A laboratory tray slides by hand between two end stops. At each end a small sprung pin enters a dimple in the tray's front and presses the tray against its stop.

All depths are from the shoulder inside the pin's guide, positive toward the tray.
- Guide: bore 3.05 mm from 0 to 4.5 mm; behind the shoulder it widens to 4.7 mm.
- Spring: 4.2 mm outside, far end seated at −12 mm. It gives 5.4 N at 10.5 mm long and 7.1 N at 8.9 mm.
- Tray: anodised aluminium, front face at 5 mm. The dimple is a 90° cone, 4.5 mm wide, and stops 0.25 mm to one side of the pin's axis.
- Elsewhere the face is relieved by 1.7 mm; there the pin must run free. A ramp 8 mm long leads from the relief up to the face.
- Between the ramp and the dimple, the pin rides on the face itself.
- With the tray lifted off for washing, the pin stays in its guide.
- No grease; wiped with 70% ethanol.
- 600 a year.

The pin rubs dry on an anodised face and gets wet with ethanol. PEEK stands both, and a round part this small is turned from bar in one go. It must be a bearing grade, filled with PTFE and graphite, with a dry friction of about 0.2: plain PEEK has 0.3 to 0.4, and near 0.4 the pin locks in the 45° flank of the dimple.

The shank is 3 mm in diameter, with 0.05 mm of play in its guide. It reaches 6.6 mm from the shoulder, so its tip stands 1.6 mm past the tray's face: deep enough for the dimple, yet 0.1 mm clear of the relieved track. The end is a hemisphere, which climbs out of the cone and slides along the face without catching. Since the dimple stops 0.25 mm off the axis, the hemisphere bears on one flank and keeps pushing the tray home.

A head 4.5 mm wide and 1.5 mm thick rests on the shoulder when the tray is off. It covers the whole end of the spring and leaves it 10.5 mm, hence 5.4 N. As the pin climbs out of the cone, the spring gives up to 6.6 N. Friction of 0.2 on the flank and in the guide makes that a side force of 6.6 / (0.667 − 0.2) = 14 N, which at most 2.1 mm from the guide bends the shank with about 11 MPa.

The model, in CadQuery:

```python
"""Detent pin. Its head keeps it in its guide when the tray is off."""

import cadquery as cq

STAGE_Y = -70
GUARD_T = 12
GUARD_Y = STAGE_Y + GUARD_T
TRAY_W = 96
DETENT_D, DETENT_HEAD, DETENT_GUIDE, DETENT_STROKE = 3, (4.5, 1.5), 4.5, 1.6
BAR_T = 9.5
DETENT_Y = GUARD_Y + BAR_T - DETENT_GUIDE
DETENT_L = DETENT_STROKE - TRAY_W / 2 - DETENT_Y

pin = (
    cq.Workplane("XY")
    .circle(DETENT_HEAD[0] / 2)
    .extrude(-DETENT_HEAD[1])
    .faces(">Z")
    .workplane()
    .circle(DETENT_D / 2)
    .extrude(DETENT_L - DETENT_D / 2)
    .faces(">Z")
    .workplane()
    .sphere(DETENT_D / 2, angle1=0)
)

result = pin
```
